Forearm structure of a robot arm. It hangs from the elbow's shaft and carries the wrist drive 200 mm away. Datum: the elbow's axis, x toward the wrist, z = 0 at the forearm's underside.

- Elbow shaft: 28 across, end face at z = 44, four M4 threads on a 19 circle, a 3 mm dowel.
- Wrist drive: stands on top, spigot 46 x 2, bearing resting at z = 48, seal 35 x 4, M3 screws and dowel on a 55 circle. A slip ring, 42 across, hangs below z = 34.
- A circuit board, 54 x 81, goes inside, reached from below. A 2.5 plate closes the underside as far as x = 162.5. Beyond it a collar and the gripper's shroud hang from four M3 screws, at x = 188 and 203, y = ±27.8.
- A cover fits round it, 63 wide inside.
- Elbow travel is ±130°. A rubber sleeve, 12 across, sits above at radius 23 and must stop the link at ±134°.
- Load: 25 N m bending at the elbow. 25 a year.

Both joints' seats belong in one piece, so that their axes stay parallel. It is milled from 6061 flat bar and anodised.

The link is a channel open below, 62.6 mm wide, which leaves 0.2 mm a side in the cover. A pocket 98 x 56.6 mm takes the board. There the walls are 3 mm and the roof 8 mm, yet 25 N m gives only about 9 MPa. The closing plate's screws sit outside this pocket, where the walls are 6.8 mm thick.

At the elbow a 2 mm recess centres the shaft, with 10 mm of metal under the screws. The wrist end is 4 mm higher and has the drive's stepped seat. Under it the channel is 49 mm wide and clears the slip ring by 3.5 mm.

A curved lug on top, 62° wide, meets the sleeve at 134° either way. A 20 mm hole lets the cables down to the board.

The part in build123d (millimetres):

```python
"""Forearm link."""

import math
from collections import namedtuple
from types import SimpleNamespace as Sizes
from build123d import *

LINK = 200
FORE = Sizes(z=500, r0=34, r1=34, beam=48.7, top=167, back=119, back_r=37, lean=13, blend=20, knee=195, drop=7, h=46, belly=2.5, pad=50, boss=34, ceiling=38, room=28.3, neck=24.5,
             room_x=(35, 133), open_x=208, screw_x=(50, 127), screw_z=41.5, wall_y=27.8, belly_x=(25, 140), belly_end=163, collar_x=(188, 203), board_x=72, cable_x=152, conduit_x=45)
ELBOW_STOP = Sizes(r=23, sleeve=(8.2, 12, 4.5), angle=134, lug=(19.5, 29), opening=60)
SLIP_RING = Sizes(od=42, low=-1.5, collar=5, core=28, tab=29, tab_t=2)
WALL = 2.5
COVER_PLAY = 0.2
MOTOR_50X8 = Sizes(od=50, stack=8, long=16, gap=35, bore=26, rim=1.6)
MOTOR_50X14 = Sizes(od=50, stack=14, long=22, gap=35, bore=26, rim=1.6)
SIZE_14 = Sizes(size=14, od=62, spline=50, width=6, pcd=44, count=6, teeth=35.56, cup=-18.5, boss=23, boss_t=3, boss_pcd=17, boss_screw=(4, 14), pilot=11, hub=14.6, hub_top=10, shaft=6, set_z=8, end_screw=3,
                room=38, seal=(35, 4), top=-22, bearing=(25, 41, 8), rollers=32.7, roller=3, spigot=46, output=28, disc=29, tie=3, tie_pcd=55, link_pcd=19, link_count=4, motor=MOTOR_50X8)
SIZE_17 = Sizes(size=17, od=76, spline=60, width=6.5, pcd=54, count=12, teeth=43.18, cup=-21.4, boss=27.2, boss_t=3.6, boss_pcd=19, boss_screw=(5, 16), pilot=10, hub=18.8, hub_top=11.1, shaft=8, set_z=8.8, end_screw=4,
                room=47, seal=(47, 7), top=-25, bearing=(30, 55, 10), rollers=42.1, roller=3.8, spigot=60, output=35, disc=36, tie=4, tie_pcd=67, link_pcd=25, link_count=6, motor=MOTOR_50X14)
SPIGOT = 2
TIE_SEAT = 8
DOWEL = (3, 8)
FRAME_DOWEL = (4, 12)
SLIP = 0.02
BOARD_PCD = 42
UP = (0, 0, 1)
DOWN = (0, 0, -1)
FRONT = (0, -1, 0)
RIGHT = (1, 0, 0)
STANDING = (Align.CENTER, Align.CENTER, Align.MIN)
CUT = Mode.SUBTRACT
PITCH = {3: 0.5, 4: 0.7, 5: 0.8, 6: 1, 8: 1.25}
CLEAR = {3: 3.4, 4: 4.5, 5: 5.5, 6: 6.6}
COUNTERBORE = {3: 6, 4: 8, 5: 10, 6: 11}


def polar(r, angle):
    return r * math.cos(math.radians(angle)), r * math.sin(math.radians(angle))


def ring(pcd, count, z, start=0, centre=(0, 0)):
    return [(centre[0] + x, centre[1] + y, z) for x, y in (polar(pcd / 2, start + k * 360 / count) for k in range(count))]


def outline(points, plane=Plane.XY):
    """A face through (x, y) corners; a third number rounds that corner."""
    with BuildSketch(plane) as sketch:
        Polygon(*[p[:2] for p in points], align=None)
        for x, y, radius in (p for p in points if len(p) == 3):
            fillet(sketch.vertices().sort_by_distance((x, y, 0))[0], radius)
    return sketch.sketch


def panel(x0, x1, y0, y1, radius=0, plane=Plane.XY):
    return outline([(x, y, radius) if radius else (x, y) for x, y in ((x0, y0), (x1, y0), (x1, y1), (x0, y1))], plane)


def two_ends(r0, r1, length):
    """Two round ends on the x axis, joined by their tangents."""
    angle = math.degrees(math.acos((r0 - r1) / length))
    (x0, y0), (x1, y1) = polar(r0, angle), polar(r1, angle)
    with BuildSketch() as sketch:
        with BuildLine():
            Line((x0, y0), (length + x1, y1))
            ThreePointArc((length + x1, y1), (length + r1, 0), (length + x1, -y1))
            Line((length + x1, -y1), (x0, -y0))
            ThreePointArc((x0, -y0), (-r0, 0), (x0, y0))
        make_face()
    return sketch.sketch


def chamfered(profile):
    """A turned half section of (r, z) corners; a third number chamfers that corner."""
    points = []
    for before, p, after in zip([profile[-1], *profile], profile, [*profile[1:], profile[0]]):
        corner = Vector(p[:2])
        ends = [corner + (Vector(q[:2]) - corner).normalized() * p[2] for q in (before, after)] if len(p) == 3 else [corner]
        points += [(v.X, v.Y) for v in ends]
    return points


def turn(profile, mode=Mode.ADD):
    revolve(outline(chamfered(profile), Plane.XZ), Axis.Z, mode=mode)


def slab(face, low, high, mode=Mode.ADD):
    extrude(Pos(0, 0, low) * face, high - low, dir=UP, mode=mode)


Holes = namedtuple("Holes", "name points way d depth through pitch sunk cone reamed slot", defaults=(True, 0, None, 0, False, None))


def tapped(name, m, depth, points, way, through=False, pitch=0):
    return Holes(name, points, way, m, depth, through, pitch or PITCH[m])


def passing(name, m, depth, points, way, sunk=0, cone=False):
    """Clearance holes from the heads' side: plain, counterbored so deep, or countersunk for ISO 10642."""
    return Holes(name, points, way, CLEAR[m], depth, sunk=(COUNTERBORE[m], sunk) if sunk else None, cone=2.24 * m * cone)


def dowelled(name, points, way, slip=False, through=0, dowel=FRAME_DOWEL):
    """Reamed holes that take half a dowel, pressed or with play; through: the thickness of a plate that they pass."""
    return Holes(name, points, way, dowel[0] + SLIP * slip, through or dowel[1] / 2 + slip, bool(through), reamed=True)


def slot_face(h):
    with BuildSketch(*[Plane(p, h.slot, h.way) for p in h.points]) as slots:
        SlotCenterToCenter(Vector(h.slot).length, h.d)
    return slots.sketch


def drill(holes):
    for h in holes.values():
        if h.slot:
            extrude(slot_face(h), h.depth, dir=h.way, mode=CUT)
        with Locations(*[Plane(p, z_dir=h.way).location for p in h.points]):
            Cylinder(h.d / 2, h.depth, align=STANDING, mode=CUT)
            if h.pitch and not h.through:
                Cylinder((h.d - h.pitch) / 2, h.depth + 3 * h.pitch, align=STANDING, mode=CUT)
            if h.reamed and not h.through:
                Cylinder(h.d / 2 - 0.04, h.depth + 1, align=STANDING, mode=CUT)  # the drill goes past the reamer
            if h.sunk:
                Cylinder(h.sunk[0] / 2, h.sunk[1], align=STANDING, mode=CUT)
            if h.cone:
                Cone(h.cone / 2, h.d / 2, (h.cone - h.d) / 2, align=STANDING, mode=CUT)


def table(*holes):
    return {h.name: h for h in holes}


def at_z(points, z):
    return [(p[0], p[1], z) for p in points]


def seat(d, mouth, floor, lead=0.5):
    """The half section of a bore with a lead-in at its mouth."""
    way = math.copysign(1, floor - mouth)
    return [(0, mouth), (d / 2 + lead, mouth), (d / 2, mouth + way * lead), (d / 2, floor), (0, floor)]


def link_screws(s, z):
    return ring(s.link_pcd, s.link_count, z, 180 / s.link_count)


def drive_seat(s, x, pad, low):
    """A link's seat for a drive: the housing's recess, the seal's bore and the way for the output shaft."""
    for profile in (seat(s.spigot, pad, pad - SPIGOT), seat(s.seal[0], pad - SPIGOT, pad - SPIGOT - s.seal[1] - 1), seat(s.output + 2, pad, low, 0.1)):
        revolve(outline(profile, Plane((x, 0, 0), RIGHT, FRONT)), Axis((x, 0, 0), UP), mode=CUT)


def link_holes(s, top, low, sunk):
    floor = top - SPIGOT
    return [passing("output", 4, floor - low, link_screws(s, low), UP, sunk=sunk), Holes("dowel", [(s.link_pcd / 2, 0, floor)], DOWN, DOWEL[0] + 0.05, 4, through=False, reamed=True)]


def tie_holes(s, x, pad, low):
    """The screws that draw a drive down on its link, and the dowel that takes its torque."""
    return [passing("ties", s.tie, pad - low, ring(s.tie_pcd, 4, low, 45, (x, 0)), UP, sunk=pad - low - TIE_SEAT),
            dowelled("drive's dowel", ring(s.tie_pcd, 1, pad, -90 if s is SIZE_17 else 0, (x, 0)), DOWN, dowel=DOWEL)]


def flank(c, x, z, side, inset=0):
    """A point on a link's side, and the way into it."""
    lean = math.asin((c.r0 - c.r1) / LINK)
    way = Vector(-math.sin(lean), -side * math.cos(lean), 0)
    return tuple(Vector(x, side * (c.r0 - x * math.sin(lean)) / math.cos(lean), z) + way * inset), tuple(way)


def flank_threads(c):
    return [tapped(name + " cover screws", 3, 7, [flank(c, x, c.screw_z, side, WALL + COVER_PLAY)[0] for x in c.screw_x], flank(c, 0, 0, side)[1]) for name, side in (("left", 1), ("right", -1))]


def link_plan(c):
    return two_ends(c.r0 - WALL - COVER_PLAY, c.r1 - WALL - COVER_PLAY, LINK)


BELLY_SCREWS = [(x, s * FORE.wall_y) for x in FORE.belly_x for s in (1, -1)]
COLLAR_SCREWS = [(x, s * FORE.wall_y) for x in FORE.collar_x for s in (1, -1)]
FORE_HOLES = table(
    *link_holes(SIZE_14, FORE.h, FORE.boss, 0), *tie_holes(SIZE_14, LINK, FORE.pad, FORE.boss), *flank_threads(FORE),
    tapped("slip ring", 3, 8, [(LINK - SLIP_RING.tab, 0, FORE.boss)], UP),
    tapped("belly plate and collar", 3, 9, at_z(BELLY_SCREWS + COLLAR_SCREWS, FORE.belly), UP),
    tapped("standoffs", 3, FORE.h - FORE.ceiling, ring(BOARD_PCD, 3, FORE.h, 0, (FORE.board_x, 0)), DOWN, through=True),
    Holes("cable way", [(FORE.cable_x, 0, FORE.h)], DOWN, 20, FORE.h - FORE.boss))

f, stop = FORE, ELBOW_STOP
half = 180 - stop.angle - math.degrees(math.asin(stop.sleeve[1] / 2 / stop.r))
with BuildPart() as link:
    slab(link_plan(f), f.belly, f.pad)
    slab(panel(-f.r0, LINK - f.r1, -f.r0, f.r0), f.h, f.pad, CUT)
    with BuildSketch(Plane.XY.offset(f.h)):  # the lug that meets the elbow's stop, just past either end of its range
        Circle(stop.lug[1])
        Circle(stop.lug[0], mode=CUT)
        add(outline([(0, 0), polar(2 * f.r0, -half), polar(2 * f.r0, half)]), mode=Mode.INTERSECT)
    extrude(amount=f.pad - f.h)
    slab(two_ends(f.neck, f.neck, LINK + f.r1), f.belly, f.boss, CUT)
    slab(panel(f.open_x, 2 * LINK, -f.r0, f.r0), f.belly, f.boss, CUT)
    slab(panel(*f.room_x, -f.room, f.room, 6.5), f.belly, f.ceiling, CUT)
    turn(seat(SIZE_14.output, f.h, f.h - SPIGOT), CUT)
    drive_seat(SIZE_14, LINK, f.pad, f.boss)
    drill(FORE_HOLES)

result = link.part
```
